On a crop-spraying drone, six arm tubes leave the hub through notches in a removable plastic cover. This part closes the gap round one tube.

- Datum: the tube's axis, where it crosses the outer face of the cover's rim.
- Tube: 35 mm diameter, smooth, fixed.
- Cover: wall 2.5 mm thick, leaning inward 2 degrees. Its notch is an arch of 21.5 mm radius about the tube. The sides spread 4 degrees toward an open foot.
- A foam strip closes the foot, 22 mm below the axis. It reaches 4 mm inward from the datum; there the hub's lower plate carries on at the same height.
- The hub's upper plate lies 22 mm above the axis and begins 5 mm inside the datum.
- The tube's clamp begins 9 mm inside the datum.
- The cover lifts straight off; the part stays on the tube.
- It keeps out rain, dust and pesticide, from 0 to 40 °C and in sunlight.
- 3,000 a year.

The boot must grip a round tube, fill an arch and let the cover come off upward, so it is soft and needs no fastener. EPDM stands sunlight, water and pesticide thinned with water. Oils and solvents swell it, so spilt concentrate must be wiped off. It is pressed in a heated mould that parts behind the flange.

- The bore is 33.2 mm, so the tube stretches it by about 5%. That holds and seals it.
- The neck has the notch's 4-degree sides, and the cover slides down over it like a wedge. But the tube also swells the neck by about 0.7 mm all round. One with the notch's own arch swells to a radius of 22.2 mm, and the cover must then squeeze 4.7 mm of rubber into 4 mm, or by 15%. With rubber of 3 MPa that takes about 0.15 x 3 x 43 x 2.5 = 48 N a boot. Dry friction of 0.5 along the notch's two sides, each 44 mm high, adds 0.5 x 0.15 x 3 x 2 x 44 x 2.5 = 50 N, which makes nearly 600 N for all six. So the neck's arch and sides are moulded 0.4 mm smaller than the notch's, with an arch of 21.1 mm radius. It swells to 21.8 mm, stays 0.2 mm clear of the upper plate, and seals with a squeeze of 0.3 mm and half the push, or 300 N. The necks are also wiped with soapy water before the cover goes on: with friction of 0.2, about 200 N is left.
- The neck is 8 mm deep. It covers the leaning 2.5 mm wall and stops 1 mm short of the clamp.
- Outside, a 3 mm flange of 28 mm radius covers the notch's edge by 6.5 mm, and by 5.3 mm at the foot. Its front edge is chamfered.
- The foot is cut flat at 22 mm below the axis, to stand on the foam and, further in, on the lower plate.

The model, in CadQuery:

```python
"""Root boot."""

import math
import cadquery as cq


def sin(angle):
    return math.sin(math.radians(angle))


def cos(angle):
    return math.cos(math.radians(angle))


def tan(angle):
    return math.tan(math.radians(angle))


def polar(radius, angle):
    return radius * cos(angle), radius * sin(angle)


HUB_GAP = 44  # between the plates
PLATE_IN = HUB_GAP / 2
BOOT_R, BOOT_FLANGE_R, BOOT_DEPTH, BOOT_FLANGE, BOOT_FLANGE_LEAN = 21.5, 28, 8, 3, 1
NOTCH_LEAN = 4  # the sides of the cover's notches, behind the boots' flanges; the cover's mould shuts along them
BOOT_UNDERSIZE = 0.4  # the neck is moulded so much smaller than the notch, whose radius is BOOT_R, as the tube swells it
TUBE_D = 35


def boot_plan(radius, lean):
    """An arch over the tube. Its sides run down past the foot, which is cut later."""
    (side, shoulder), foot = polar(radius, lean), radius / cos(lean) + HUB_GAP * tan(lean)
    return (
        cq.Workplane("YZ")
        .moveTo(side, shoulder)
        .threePointArc((0, radius), (-side, shoulder))
        .lineTo(-foot, -HUB_GAP)
        .lineTo(foot, -HUB_GAP)
        .close()
    )


flange = boot_plan(BOOT_FLANGE_R, BOOT_FLANGE_LEAN).extrude(BOOT_FLANGE).faces(">X").edges().chamfer(1.2)
neck = boot_plan(BOOT_R - BOOT_UNDERSIZE, NOTCH_LEAN).extrude(-BOOT_DEPTH)
below_foot = (
    cq.Workplane("XY", origin=(0, 0, -PLATE_IN))
    .rect(4 * BOOT_DEPTH, 4 * BOOT_FLANGE_R)
    .extrude(-HUB_GAP)
)
tube = cq.Workplane("YZ").circle(TUBE_D / 2 - 0.9).extrude(2 * BOOT_DEPTH, both=True)  # it is stretched over the tube

boot = flange.union(neck).cut(below_foot).cut(tube)

result = boot
```
